The armature is the moving iron of a contactor's magnet: it is drawn 8 mm onto a yoke up to 750 times an hour, takes the crossbar with it, and must then be held against 388 N of spring on a small current. Seen closed, with the yoke's two leg faces as datum, these are 18 x 44 mm and centred 47 mm left and right; the 34 x 44 mm centre core ends 0.4 mm behind them, a gap that must stay open, and the coil former's flange lies 0.5 mm behind. The plastic crossbar holds the armature in a channel about 44.2 mm high at its floor, 23 mm in front of the datum, with two 6 mm cross pins 27 mm left and right and 14.5 mm in front; full coil current lasts only 150 ms, so the field must build quickly, and 5,000 armatures are needed a year.

**Laminations.** In solid steel, eddy currents would slow the field's rise and fall. The armature is therefore a 43.9 mm stack of stamped 0.5 mm electrical steel, all of one outline. The cross pins go in only at the crossbar, which is after grinding; until then loose sheets would shift under the wheel, and their poles would not come out flat. The stack is therefore bonded into one block, with bonding varnish baked between the sheets, before its poles are ground. The varnish adds about 0.01 mm a joint, so 88 sheets would make 44.9 mm, too high for the crossbar's channel; the bonded block takes 86, which make 43.9 mm. Strip can run thick or thin, so the sheets are counted out to height: as many as 44.1 mm takes.

**Poles.** Three faces match the yoke: 34 mm in the middle and 18 mm at each side, 3,070 mm² in all. They are ground in one pass, so the legs land flat and the 0.4 mm centre gap depends on the core and yoke alone.

**Relief.** Between the poles the face is cut back by 4 mm. This keeps the steel 4.5 mm from the coil former and leaves only the poles to grind.

**Depth, 23 mm.** Behind the relief, 19 mm of steel carries the flux of half the centre pole, which is 17 mm wide. The cross-pin holes reduce that to 13 mm. Holding 388 N takes 0.56 T at the poles. Of the stack's 43.9 mm, 43 mm is steel and the rest varnish, so the steel beside a hole sees 0.56 x 17 / 13 x 43.9 / 43 = 0.75 T, well below saturation.

**Pins.** The two 6 mm holes run through the stack, so the cross pins hold every lamination to the crossbar.

The model, in build123d:

```python
"""Armature, drawn open: its pole faces are at y = -80.5, 8 mm in front of the yoke's leg faces at y = -72.5. The front is -y and z is up."""

from build123d import *

DRAFT = 0.5
UP = (0, 0, 1)
CUT = Mode.SUBTRACT
SEAM_Y = -72.5
STROKE = 8
STACK = 43.9  # 86 sheets of 0.5 and the varnish between them, bonded before the poles are ground
CORE_X = 17
LEG_X = (38, 56)
ARMATURE_Y = SEAM_Y - STROKE
CROSSBAR_Y = (ARMATURE_Y - 28, ARMATURE_Y - 23)
CROSS_PIN_X = 27
CROSS_PIN_Y = -95


def feature(shape, both, mode):
    """Adds or cuts a shape, with its mirror images in the axes named by both."""
    shapes = [shape]
    for axis in both:
        shapes += [s.mirror(Plane.YZ if axis == "x" else Plane.XY) for s in shapes]
    add(shapes, mode=mode)


def block(x, y, z, way=None, mode=Mode.ADD, both=""):
    """A box over three spans (n stands for -n to n), drafted so that it narrows along way."""
    spans = [sorted(s) if isinstance(s, tuple) else (-s, s) for s in (x, y, z)]
    size, middle = Vector([b - a for a, b in spans]), Vector([(a + b) / 2 for a, b in spans])
    plane = Plane(middle, z_dir=way or UP)
    w, h, depth = (abs(size.dot(d)) for d in (plane.x_dir, plane.y_dir, plane.z_dir))
    with BuildPart(mode=Mode.PRIVATE) as box:
        with BuildSketch(Plane.XY.offset(-depth / 2)):
            Rectangle(w, h)
        extrude(amount=depth, taper=DRAFT if way else 0)
    feature(plane * box.part, both, mode)


def peg(at, d, length, way, mode=Mode.ADD, both="", draft=DRAFT):
    """A boss or hole that starts at a point."""
    with BuildPart(mode=Mode.PRIVATE) as pin:
        with BuildSketch():
            Circle(d / 2)
        extrude(amount=length, taper=draft)
    feature(Plane(at, z_dir=way) * pin.part, both, mode)


def hole(at, d, length, way, both=""):
    peg(at, d, length, way, CUT, both, draft=0)


def about(middle, half):
    return (middle - half, middle + half)


with BuildPart() as armature:
    block(LEG_X[1], (CROSSBAR_Y[1], ARMATURE_Y), STACK / 2)
    block((CORE_X, LEG_X[0]), about(ARMATURE_Y, 4), STACK, mode=CUT, both="x")
    hole((CROSS_PIN_X, CROSS_PIN_Y, -STACK / 2), 6, STACK, UP, "x")

result = armature.part
```
